- Anchors the torque arm of a shaft-mounted gearbox to the steel base plate below it.
- The arm ends in a rubber-metal bush, 40 mm long, with a 16 mm bore for an M16 bolt. The bolt's axis is horizontal, 55 mm above the base.
- The bush's end face bears on this piece, and the bolt enters from the bush's far side.
- Worst reaction at the bush's middle: 2.55 kN level and 2.0 kN vertical, both square to the bolt. It reverses when the drive does.
- There is no room for a spanner behind the piece.
- The gearbox's flat underside passes over the piece, 83 mm above the base.
- Twenty are needed a year.

The bolt can be turned from one side only, so the lug must be its nut. I use 19 mm S235 plate and tap it M16 right through, which gives more than a diameter of thread. An M16 x 60 bolt then clamps the bush's 40 mm inner tube against the face.

The load acts 29.5 mm from the plate's middle. The 2.0 kN bends the lug sideways by 59 N m, and the 2.55 kN bends it in its own plane by 140 N m. On a foot 110 mm long those give about 9 and 4 MPa, so the weld to the base has an easy life under reversals.

The outline tapers from 110 mm at the foot to 55 at the top, 80 mm up and 3 mm below the gearbox. That leaves 17 mm of metal over the thread. It is laser-cut, tapped and welded down.

The part in build123d (millimetres):

```python
"""Torque lug, drawn lying flat: y points up from the base plate's top, z runs along the bolt, and the bush bears on the face at z = 0."""

from build123d import *

T19 = 19.05
HEAD_Z = 355
BASE_TOP = 140
ARM_EYE = (125, -160)
LUG_SIZE = (110, 80)


def outline(*points):
    """A polygon in the sketch, whichever way round its corners are given."""
    area = sum(a[0] * b[1] - b[0] * a[1] for a, b in zip(points, points[1:] + points[:1]))
    return Polygon(*(points if area > 0 else points[::-1]), align=None)


def holes(d, places):
    if places:
        with Locations(*places):
            Circle(d / 2, mode=Mode.SUBTRACT)


eye = HEAD_Z + ARM_EYE[1] - BASE_TOP
with BuildPart() as lug:
    with BuildSketch():
        outline((-LUG_SIZE[0] / 2, 0), (LUG_SIZE[0] / 2, 0), (LUG_SIZE[0] / 4, LUG_SIZE[1]), (-LUG_SIZE[0] / 4, LUG_SIZE[1]))
        holes(16, [(0, eye)])  # M16
    extrude(amount=T19)

result = lug.part
```
